- A smooth passage through a robot's hollow forearm. In it a braided bundle of wires and hoses, 15 mm across, twists by up to 180° each way.
- Datum: the rear face of the wrist casting. The part is held there, in a 41 mm bore that is 26 mm long and opens into the wrist's hollow.
- At the other end is a plastic tube of 36 mm bore, whose face is 425 mm from the datum. Its mouth is a 41 mm socket, 11 mm deep. Both ends turn together.
- The bundle is drawn through with its plugs on, up to 22 x 7 mm. No edge may catch it.
- The aluminium forearm round it warms by up to 40 K.
- Yearly number: 400.

Braid rubs here on every roll of the wrist, so the wall should be slippery and need no grease. Acetal is both, and comes as tube. The liner is sawn from 45 mm tube of 36 mm bore; only its ends are turned. The bore matches the neighbouring tube and passes the plugs.

One end is fixed and the other floats. At the wrist a neck of 41.08 mm is pressed into the 41 mm bore up to a shoulder. It is 32 mm long, so it stands 6 mm into the hollow, and the bundle never touches the casting's edge. At the other end a 40.7 mm neck, 10 mm long, slides in the socket.

The body between the shoulders is 423 mm long, which leaves a 2 mm gap. Over 40 K acetal outgrows aluminium by 423 x 87e-6 x 40 = 1.5 mm, so it never jams. Both mouths are chamfered for the braid.

The model, in build123d:

```python
"""Forearm liner. z = 0 is the shoulder at the sliding end, and z points toward the wrist, whose rear face, the datum, lies at z = LINER_LENGTH."""

import math
from typing import NamedTuple
from build123d import *

def polar(radius, angle, x=0, y=0):
    return x + radius * math.cos(math.radians(angle)), y + radius * math.sin(math.radians(angle))


def ring(count, circle, start=0):
    return tuple(polar(circle / 2, start + 360 * k / count) for k in range(count))


class Wave(NamedTuple):
    """A hollow strain-wave unit. The flange seats on z = 0, and the output looks up."""
    size: int
    ratio: int
    torque: int
    grams: int
    od: int
    flange: int
    spots: tuple
    screw: int
    body: int
    depth: float
    out_z: int
    out_d: int
    out_spots: tuple
    out_screw: int
    bore: int
    shaft: int
    in_z: float
    in_d: int
    in_spots: tuple
    in_screw: int


J4_GEAR = Wave(40, 50, 137, 7200, 175, 14, ring(12, 158), 6, 140, 40, 30, 118, ring(12, 88), 6, 46, 55, 48, 64, ring(6, 55), 4)  # its bearing takes 849 N m of tilt
ELBOW_FRONT = 240
COLLAR_X = ELBOW_FRONT + J4_GEAR.out_z
FORK_X = 730
COLLAR_WEB = 14
SPIGOT_LENGTH = 4
LINER_BORE, LINER_OD, LINER_SEAT, LINER_FLOAT, TUBE_NOSE, NECK_LENGTH = 36, 45, 41, 2, 17, 26  # the smooth tube in which the wrist's harness twists
LINER_ENDS = (LINER_SEAT - 0.3, LINER_SEAT + 0.08)  # it slides in the roll tube, and is pressed into the fork's neck
LINER_LENGTH = FORK_X - SPIGOT_LENGTH - COLLAR_X - COLLAR_WEB - TUBE_NOSE - LINER_FLOAT  # between its shoulders
LINER = ((LINER_BORE / 2, -10, 1), (LINER_ENDS[0] / 2, -10, 0.8), (LINER_ENDS[0] / 2, 0), (LINER_OD / 2, 0), (LINER_OD / 2, LINER_LENGTH), (LINER_ENDS[1] / 2, LINER_LENGTH),
         (LINER_ENDS[1] / 2, LINER_LENGTH + NECK_LENGTH + 6, 0.5), (LINER_BORE / 2, LINER_LENGTH + NECK_LENGTH + 6, 1.3))


def outline(points):
    """A polygon; a third number rounds that corner."""
    with BuildSketch() as sketch:
        Polygon(*[p[:2] for p in points], align=None)
        for x, y, *radius in points:
            if radius:
                fillet(sketch.vertices().sort_by_distance((x, y, 0))[0], radius[0])
    return sketch.sketch


def bevelled(points):
    """The corners of a turned profile, in which a third number chamfers that corner."""
    result = []
    for before, (r, z, *size), after in zip(points[-1:] + points[:-1], points, points[1:] + points[:1]):
        for u, v, *_ in (before, after) if size else ():
            share = size[0] / math.hypot(u - r, v - z)
            result.append((r + (u - r) * share, z + (v - z) * share))
        if not size:
            result.append((r, z))
    return result


def spin(profile, plane=Plane.XY, mode=Mode.ADD):
    """Revolves a profile of radii and heights about the plane's normal."""
    revolve(plane.location * Plane.XZ.location * outline(profile), Axis(plane.origin, plane.z_dir), mode=mode)


with BuildPart() as liner:
    spin(bevelled(LINER))

result = liner.part
```
